The control panel of a laboratory oven needs a face plate that frames its controls and gives the temperature dial a fixed mark to read against. Quantity: 400 a year. Measure from the dial's axis, seen from the front.

- Panel: painted steel, flat from 25.6 below the axis to 26.6 above it, and 260 wide.
- Thermostat: a turning shaft of 6.35 at the centre and two M4 screws at ±14 sideways, with 7.6 mm heads that bear on the plate.
- Dial knob: 43 across, 1 in front of the plate.
- Pilot lamp at 56 left: M12 bush with a 17 mm bezel.
- Toggle switch at 56 right: M12 bush with a flat 5.2 from its axis, on the right; nut 14 across flats.
- The mark must outlast wiping with alcohol.

The thermostat's screws, the lamp and the switch nut already clamp whatever lies under them, so the plate needs no fixings of its own. It is 0.76 mm aluminium, laser-cut and anodised, thin enough to use up little of the bushes' thread.

At 140 x 51 mm it stays on the panel's 52 mm flat and reaches 14 mm beyond the lamp's and switch's centres, past bezel and nut.

The shaft hole is 8.35 mm, 1 mm clear all round, so the turning shaft never rubs. The screws get 4.5 mm holes and the lamp 12.3 mm. The switch's hole has a flat at 5.35 mm that stops it turning as its nut is tightened.

The index mark is engraved 0.3 mm deep, so wiping can't remove it. It runs 3 mm upward from the edge of the dial, where the knob doesn't hide it.

CAD program (OpenSCAD, mm):

```openscad
// Dial plate.

$fn = 96;

T_THIN = 0.76;
CLEAR_M4 = 4.5;
BUSH_HOLE = 12.3;
BUSH_FLAT = 5.2;
CONTROL_X = 56;
PLATE = [140, 51];
DIAL_D = 43;
SHAFT_D = 6.35;
STAT_PITCH = 28;

eps = 0.01;

// A panel bush or its hole, with a flat against turning.
module keyed(d, flat) {
    difference() {
        circle(d = d);
        translate([flat, -d / 2])
            square(d);
    }
}

module control_holes() {
    circle(r = SHAFT_D / 2 + 1);
    for (x = [-STAT_PITCH / 2, STAT_PITCH / 2])
        translate([x, 0])
            circle(d = CLEAR_M4);
    translate([-CONTROL_X, 0])
        circle(d = BUSH_HOLE);
    translate([CONTROL_X, 0])
        keyed(BUSH_HOLE, BUSH_FLAT + 0.15);
}

INDEX_MARK = [[0, DIAL_D / 2], [0, PLATE[1] / 2 - 1]];

module dial_blank() {
    linear_extrude(T_THIN)
        difference() {
            offset(r = 1)
                square([PLATE[0] - 2, PLATE[1] - 2], center = true);
            control_holes();
        }
}

difference() {
    dial_blank();
    translate([INDEX_MARK[0][0] - 0.3 / 2, INDEX_MARK[0][1], T_THIN - 0.3])
        cube([0.3, INDEX_MARK[1][1] - INDEX_MARK[0][1], 0.3 + eps]);
}
```
